- Closes the ring gap between a soup maker's lid and its jug, against steam and splashes.
- Datum: jug rim, z=0, z up; radii from the axis.
- Lid: groove with its floor at radius 67, from z=-10 to z=-4, with shoulders out to radius 69.7.
- Jug wall opposite: inside radius 75.8 to 75.9. The lid can sit 0.4 off centre.
- On one side the jug opens into a spout, where steam must pass freely.
- The lid is pushed straight down and pulled straight up, every day.
- Must come off by hand for cleaning and stay in its groove otherwise.
- 100 °C steam, fat, food contact.
- 150,000 wanted each year.

A thin lip suits this gap better than a solid ring, because the lid must go in and out by hand. I mould it in silicone.

The bore is 65.8 mm in radius, so it stretches by 1.2 mm, about 2%, into the groove and holds itself there without glue. The body is 5.8 mm high in the 6 mm groove.

The lip stands level at mid-height and thins to 0.6 mm. Once stretched, it reaches roughly 1.5 mm past the jug's wall, so about 1 mm of contact is left with the lid fully off centre. A level lip can bend up as the lid goes in and down as it comes out. At the spout it touches nothing, and steam leaves there.

The mould parts at the lip's lower edge.

CAD program (CadQuery, mm):

```python
"""Rim seal. As moulded. Here z=0 is the lower side of the lid's groove, 10 mm below the jug's rim. Stretching it into its groove also carries the lip out against the jug. The lip stands level, and bends either way."""

import cadquery as cq

GROOVE_R = 67
GROOVE_H = 6
LIP_R = 76.2
LIP_Z = 2.7
SEAL_STRETCH = 1.2

bore, back = GROOVE_R - SEAL_STRETCH, GROOVE_R + 3.6
seal = (
    cq.Workplane("XZ")
    .polyline([
        (bore, 0.1),
        (back - 0.3, 0.1),
        (back, LIP_Z - 0.4),
        (LIP_R, LIP_Z),
        (LIP_R, LIP_Z + 0.6),
        (back, LIP_Z + 1),
        (back - 0.3, GROOVE_H - 0.1),
        (bore, GROOVE_H - 0.1),
    ])
    .close()
    .revolve(360, (0, 0, 0), (0, 1, 0))
    # the roots of the lip, third in radius after the bore and the back's rims
    .edges("%CIRCLE")
    .edges(cq.selectors.RadiusNthSelector(2))
    .fillet(0.4)
)

result = seal
```
